- Air outlet of a tabletop pump unit, where the user plugs in the hose to a glove.
- Datum: the case's outer face on the nozzle's axis; outward is positive, in mm.
- Case: two shells, 2 thick, close on the axis plane round a 5.5 hole. Inside, ribs of both shells stand 6.1 apart, and the part must not turn between them.
- Hose end: a soft sleeve with a 6.4 bore, 8 deep, which narrows to 6.2 at the bottom. It seals on this part and is pulled off by hand, at some 30 N.
- Inside: a silicone tube, 3 bore and 6 outside, pushed on from behind.
- Air: 120 kPa pressure or 65 kPa suction, 3 L/min.
- It must not mate with a Luer connector.
- 20,000 a year.

The shells close round the part, so it needs no fastener. A 5.4 mm neck lies in the hole, between the nipple's shoulder and a flange 2.35 mm behind the outer face. The flange is 12 × 6 × 2.4 mm; its flat sides lie between the ribs and stop it turning.

The nipple is a plain 6.7 mm cylinder, 10.7 mm long. It stretches the sleeve by 0.3 mm near the mouth and 0.4 mm farther in, which seals all round without a barb to fight when the hose is pulled off, and it is too thick for a Luer socket. A 1.2 mm radius leads the sleeve on. The inner tail is barbed to 4.2 mm for the 3 mm tube.

The pull of 30 N on the neck's 19.6 mm² gives 1.5 MPa, little for acetal. The part is injection moulded lying in the parting, and a slide from each end cores the bore of about 2 mm.

The part in build123d (millimetres):

```python
"""Nozzle. A hose nipple along z, the case's outer face at z = 0."""

import math
from build123d import *

DRAFT = 1
BARB_D, BARB_STEM, BARB_TIP, BARB_L, PASSAGE = 4.9, 4.4, 4, 7, 2.2
NOZZLE_D = 6.7
NOZZLE_L = 10.7
NECK = 5.4
FLANGE_W, FLANGE_H, FLANGE_T, GROOVE = 12, 6, 2.4, 2.35  # the flange lies flat between ribs of both shells, which take the twist of the hose's sleeve


def barb(place, less=0):
    """A hose tail along z from place."""
    stem, crest, tip = ((diameter - less) / 2 for diameter in (BARB_STEM, BARB_D, BARB_TIP))
    with BuildPart() as tail:
        with BuildSketch(Plane.XZ):
            Polygon((0, -0.5), (stem, -0.5), (stem, BARB_L - 3.3), (crest, BARB_L - 3), (tip, BARB_L), (0, BARB_L), align=None)
        revolve()
    return place * tail.part


def cone(plane, diameter, length, taper):
    return plane * Solid.make_cone(diameter / 2, diameter / 2 - length * math.tan(math.radians(taper)), length)


def post(at, z, to, diameter, taper=DRAFT / 2):
    """From z up or down to another height; it narrows on its way, or widens if taper is negative."""
    return cone(Plane((*at[:2], z), z_dir=(0, 0, to - z)), diameter, abs(to - z), taper)


back = -GROOVE - FLANGE_T
with BuildPart() as nozzle:
    with BuildSketch(Plane.XZ):
        Polygon((0, back + 0.3), (NECK / 2, back + 0.3), (NECK / 2, 0.05), (NOZZLE_D / 2, 0.05), (NOZZLE_D / 2, NOZZLE_L), (0, NOZZLE_L), align=None)
    revolve()
    fillet(nozzle.edges().sort_by(Axis.Z)[-1], 1.2)
    with BuildSketch(Plane.YZ):
        with Locations((0, back + FLANGE_T / 2)):
            Rectangle(FLANGE_W, FLANGE_T)
    extrude(amount=FLANGE_H / 2, both=True, taper=0.6)
    add(barb(Pos(0, 0, back) * Rot(180, 0, 0), less=0.7))
    add([post((0, 0), end, 0, PASSAGE + 0.1 * (end > 0)) for end in (back - BARB_L, NOZZLE_L)], mode=Mode.SUBTRACT)

result = nozzle.part
```
